A gasket seals the connector box to the side of a servo motor against dust and splashes, and protects the leads where they pass through. The motor's milled seat is the datum, with x along the motor and its origin midway between two box screws at y = ±12.5. The seat spans x from -5.3 to 21 and y to ±24.3. Metal feet 6.2 mm across surround the screws and stop the box 1.2 mm above the seat. A metal ear, which begins at x = 20.8 and takes a third screw at x = 27, stands on a tongue of the seat and holds the box at the same height. The lead opening runs from x = 5 to 17.5 and y to ±19, with 3.5 mm corners and sharp milled edges. It breaks into a round cavity whose wall is 44 mm from the motor's axis; the seat is 49.2 mm from it. It also cuts through a rib on that wall, which runs along x at y = 0, is about 7 mm wide and stands in to 40 mm from the axis. Plugs up to 8.6 x 22.9 mm must pass. The housing may near 100 °C. 5,000 a year.

Sealing and edge protection fit in one piece if it is moulded, so I add a sleeve to a flat gasket and press it in NBR.

The flat part is 1.5 mm thick. The feet and the ear stop the box at 1.2 mm, so the squeeze is 20% however hard the screws are driven. It measures 25.3 x 47.6 mm, just inside the seat, with 6.5 mm holes round the feet.

The sleeve lines the opening with a 1 mm wall and leaves 10.5 x 36 mm, enough for the largest plug. Its end is cut to a 43.3 mm radius about the motor's axis. It therefore covers the milled edges along the round wall and stands only slightly into the cavity. At the rib, that radius alone would fall about 3.3 mm short, and leave sharp edges bare on which a lead can chafe. The middle 9 mm of the sleeve's two long sides therefore runs on to 39.3 mm from the axis, which is 0.7 mm past the rib's face and 1 mm past each of its sides.

NBR is cheap and resists oil, but 100 °C is about its limit. If the housing proves that hot in service, the same mould shape can be run in a hotter grade.

The model, in build123d:

```python
"""Box gasket. Its sleeve lines the opening as far as the housing's inner wall and rib, and keeps the leads off the milled edges."""

from build123d import *

FRAME = 100
BOX_SCREW_Y = 12.5
BOX_FRONT = -4
BOX_REAR = 20.5
BOX_HALF = 30.3
BOX_FOOT = 6.5
SEAT_OUT = 49.2
SEAT_MARGIN = 0.5
SEAT_R = 5
OPENING_FRONT, OPENING_REAR, OPENING_HALF, OPENING_R, OPENING_IN = 5, 17.5, 19, 3.5, 38  # all three plugs pass its sleeve
GASKET_T, GASKET_FITTED, GASKET_LIP, SLEEVE_T, SLEEVE_END_R = 1.5, 1.2, 0.8, 1, 43.3
RIB_COVER_W, RIB_COVER_IN = 9, 39.3  # the sleeve's long sides run on over the cut ends of the housing's rib
GASKET_FRONT, GASKET_REAR, GASKET_HALF = BOX_FRONT - GASKET_LIP, BOX_REAR, BOX_HALF - BOX_FOOT
GASKET_OUT = SEAT_OUT - (GASKET_T - GASKET_FITTED) / 2
FOOT_HOLE = 6.5


def opening_outline(inset=0):
    with BuildSketch() as outline:
        with Locations(((OPENING_FRONT + OPENING_REAR) / 2, 0)):
            RectangleRounded(OPENING_REAR - OPENING_FRONT - 2 * inset, 2 * (OPENING_HALF - inset), OPENING_R - inset)
    return outline.sketch


def cavity_wall():
    """The room inside the rear housing, less the place of its rib, in the gasket's frame."""
    with BuildPart() as cavity:
        with Locations((0, 0, -GASKET_OUT)):
            Cylinder(SLEEVE_END_R, FRAME, rotation=(0, 90, 0))
        with Locations((0, 0, RIB_COVER_IN - GASKET_OUT)):
            Box(2 * FRAME, RIB_COVER_W, FRAME, align=(Align.CENTER, Align.CENTER, Align.MIN), mode=Mode.SUBTRACT)
    return cavity.part


with BuildPart() as gasket:
    with BuildSketch():
        with Locations((GASKET_FRONT, 0)):
            RectangleRounded(GASKET_REAR - GASKET_FRONT, 2 * GASKET_HALF, SEAT_R - SEAT_MARGIN, align=(Align.MIN, Align.CENTER))
        with Locations((0, BOX_SCREW_Y), (0, -BOX_SCREW_Y)):
            Circle(FOOT_HOLE / 2, mode=Mode.SUBTRACT)
    extrude(amount=GASKET_T)
    extrude(opening_outline(), OPENING_IN - SEAT_OUT)
    extrude(opening_outline(SLEEVE_T), SEAT_OUT - OPENING_IN, both=True, mode=Mode.SUBTRACT)
    add(cavity_wall(), mode=Mode.SUBTRACT)

result = gasket.part
```
